This wheel turns a robot's head 80° each way. All heights are from the top of the upper neck bearing's inner ring, which is 23.8 mm across; its outer ring stands still.

A hollow 20 mm shaft runs up through the ring and has a shoulder at 21 mm, which will clamp your part down onto the ring. A fixed plate with a 29 mm hole reaches up to 3.3 mm. Two fixed posts, 4 mm thick and 20.5 mm from the axis, reach 12.3 mm. A 4 mm pin, driven into the shaft's side at 9 mm, sticks out 26.5 mm from the axis and stops the head against them.

The servo's steel pinion has 30 teeth of module 1, from 15.3 to 21.3 mm, with its axis 37.5 mm away. It stalls at 3.2 N m. It must run quietly with little grease. 120 a year.

A centre distance of 37.5 mm with a 30-tooth pinion of module 1 gives 45 teeth. Brass runs quietly against steel with little grease, and C360 turns and hobs easily.

Stall puts 3.2 N m/15 mm = 213 N on a tooth. With 5.7 mm of shared width that is about 95 MPa, and only at stall. The teeth are cut 0.15 mm thin for free running.

The height is 21 mm, to fill the space between ring and shoulder. The toothed rim is the top 6 mm, so it passes over the posts. Below it the hub is 32 mm across, clear of the posts. The lowest 4.5 mm narrows to 23.6 mm, so it passes the plate and presses only on the inner ring.

The stop pin also goes through the hub, in a 3.97 mm hole at 9 mm. This is reamed through hub and shaft together at assembly, with the gear held against the shoulder, as so tight a pin won't enter two holes that were reamed apart. It thus locks gear to shaft, and no key is needed.

CAD program (CadQuery, mm):

```python
"""Pan gear."""

import math
import cadquery as cq

BEARING_ID = 20
MODULE = 1
WHEEL_TEETH = 45
BACKLASH = 0.15
GEAR_W = 6
GEAR_H = 21
HUB_D = 32
DOG_Z = 9
DOWEL_HOLE = 3.97  # an undersize reamer: 0.02 to 0.04 tight on an m6 pin


def gear_outline(teeth, z=0):
    """Involute teeth of 20 degrees, the first on +x."""
    pitch_r = MODULE * teeth / 2
    base, root, tip = pitch_r * math.cos(math.radians(20)), pitch_r - 1.25 * MODULE, pitch_r + MODULE

    def involute(r):
        a = math.acos(min(base / r, 1))
        return math.tan(a) - a

    def point(r, k, side):
        half = (math.pi * MODULE / 2 - BACKLASH) / (2 * pitch_r) + involute(pitch_r) - involute(r)
        a = 2 * math.pi * k / teeth + side * half
        return r * math.cos(a), r * math.sin(a)

    outline = cq.Workplane("XY", origin=(0, 0, z)).moveTo(*point(root, 0, -1))
    for k in range(teeth):
        outline = (
            outline.threePointArc(point(pitch_r, k, -1), point(tip, k, -1))
            .lineTo(*point(tip, k, 1))
            .threePointArc(point(pitch_r, k, 1), point(root, k, 1))
            .lineTo(*point(root, k + 1, -1))
        )
    return outline.close()


GEAR_BORE = BEARING_ID + 0.05

dowel_hole = cq.Workplane("YZ", origin=(0, 0, DOG_Z)).circle(DOWEL_HOLE / 2).extrude(HUB_D)

gear = (
    cq.Workplane("XY")
    .circle(11.8)
    .extrude(4.5)
    .faces(">Z")
    .workplane()
    .circle(HUB_D / 2)
    .extrude(GEAR_H - GEAR_W - 4.5)
    .union(gear_outline(WHEEL_TEETH, GEAR_H - GEAR_W).extrude(GEAR_W))
    .faces(">Z")
    .workplane(origin=(0, 0, 0))
    .hole(GEAR_BORE)
    .cut(dowel_hole)
)

result = gear
```
